In a cutting torch, oxygen for the cut runs down the middle while preheat gas flows round it. Design the inner line.

- It runs straight between two sockets, whose floors are 235.5 mm apart. The nozzle seat's socket is 5 mm deep, the valve body's 4 mm. Both will be bored to suit the line.
- Six preheat ports, 1.5 mm in diameter, open round the lower socket on 4.2 mm radius.
- The outer torch tube has a 12 mm bore. The passage above is 3 mm and the nozzle's cutting bore 2 mm.
- 6 bar oxygen inside, a mixture of propane and oxygen outside: no leak is allowed over the torch's life.
- The finished torch is heated to join it, then straightened cold by bending the outer tube.
- 400 a year.

The joints decide the material. Copper takes silver filler well at both ends, is safe with oxygen and propane, and comes out of the furnace soft, so it follows the outer tube when the torch is straightened. It would not do for acetylene, with which copper can form an explosive compound.

The bore matches the 3 mm passage above. Its area is 2.25 times that of the nozzle's 2 mm bore, so the nozzle and not the tube sets the flow.

The outside is 5 mm. With 0.1 mm for filler, the socket leaves 0.9 mm of metal to the preheat ports; a 6 mm tube would leave 0.4 mm. The 1 mm wall sees only 0.6 × 1.5/1 = 0.9 MPa from the gas, so it is there for handling and brazing.

The tube is sawn square to 235.5 mm from drawn stock. Both ends are deburred inside and out, so that they enter their sockets and shed nothing into the oxygen, and the tube is washed free of chips and oil before brazing. It needs no other machining.

The part in CadQuery (millimetres):

```python
"""Oxygen tube."""

import cadquery as cq

SEAT_Z = (60, 74)
SEAT_SPIGOT_L = 4
OXYGEN_TUBE_D = 5
OXYGEN_TUBE_WALL = 1
TUBE_SOCKET = 5
BODY_Z = (298, 361)
MIX_ROOM_H = 1.5

TUBE_Z = (SEAT_Z[1], BODY_Z[0] + TUBE_SOCKET)
OXYGEN_TUBE_Z = (SEAT_Z[1] + SEAT_SPIGOT_L - TUBE_SOCKET, TUBE_Z[1] + MIX_ROOM_H + 4)
outside = OXYGEN_TUBE_D
bore = OXYGEN_TUBE_D - 2 * OXYGEN_TUBE_WALL
length = OXYGEN_TUBE_Z[1] - OXYGEN_TUBE_Z[0]

result = cq.Workplane("XY").circle(outside / 2).circle(bore / 2).extrude(length)
```
